In a servo drive, 25 A at 560 V has to get from the power board up to copper links that run in front of the control board. This post carries it and holds the links. It is soldered into a plated 5.1 mm hole in the power board, which is 1.6 mm thick.

Heights count from that board's front face. The control board lies from 50 to 51.6 mm, with a 15 mm hole round the post. On it is an insulating plate up to 57.6 mm with an 8.15 mm square hole. The links must seat just clear of the plate, at 57.9 mm, under an M4 screw that reaches up to 9 mm into the post. Tightening it mustn't twist the solder joint. 2100 a year.

The post is a conductor, a spacer and a nut in one. I turn it from 8 mm square C360 brass, which cuts and taps cleanly, and tin it so that it solders and makes good contact with the links.

The square is kept over the full 57.9 mm. It sits in the insulating plate's 8.15 mm hole, which is there to take the screwdriver's torque instead of the solder. The bare hole can't: with 0.15 mm of play the post would have to turn 1.1° before its corners touch the plate, and the solder resists first. So once the control board is screwed down, I have the gap round the post, 0.075 mm a side, filled with thin epoxy that creeps in over the plate's 6 mm, kept below the post's top, and cured before the links are tightened. At 2 N·m, plenty for an M4 terminal screw, the post's four faces press on the fill with at most 16 MPa (2000 N·mm over 4 × 6 × 4²/3 = 128 mm³), and cured epoxy bears several times that. It gives by less than 0.001 mm, so the post turns about 0.01° and less than 0.1 N·m reaches the solder. The control board then no longer lifts off the posts, and it covers the screws of the power module, so a drive with a faulty board is changed whole. The top stands 0.3 mm above the plate, so the links clamp on metal.

The lower end is a spigot of 5 mm diameter and 1.4 mm length. It fills the 5.1 mm hole without coming through the 1.6 mm board, and the square's shoulder rests on the board. The spigot has the smallest section, 19.6 mm², so 25 A gives 1.3 A/mm².

The M4 thread is 10 mm deep for a screw that reaches 9 mm, with the tapping hole 2 mm deeper.

The part in CadQuery (millimetres):

```python
"""Bus post."""

import cadquery as cq

CASE_SHEET = 1.5
BOARD = 1.6
LOW_STUD = 15
POWER_Z = CASE_SHEET + LOW_STUD
BUS_TOP = 76
POST_SQUARE = 8  # epoxy fills its play in the insulating plate before the links are tightened
POST_SPIGOT = (5, 1.4)
POST_TAP = 10
PITCH = {3: 0.5, 4: 0.7, 5: 0.8, 6: 1, 8: 1.25, 10: 1.5, 16: 1.5, 20: 1.5, 22: 1.5, 32: 1.5}

BUS_POST_H = BUS_TOP - POWER_Z - BOARD
thread = 4

post = (
    cq.Workplane("XY")
    .rect(POST_SQUARE, POST_SQUARE)
    .extrude(BUS_POST_H)
    .faces("<Z").workplane()
    .circle(POST_SPIGOT[0] / 2)
    .extrude(POST_SPIGOT[1])
    .faces(">Z").workplane()
    .hole(thread, POST_TAP)
    .faces(">Z").workplane()
    .hole(thread - PITCH[thread], POST_TAP + 2)
)

result = post
```
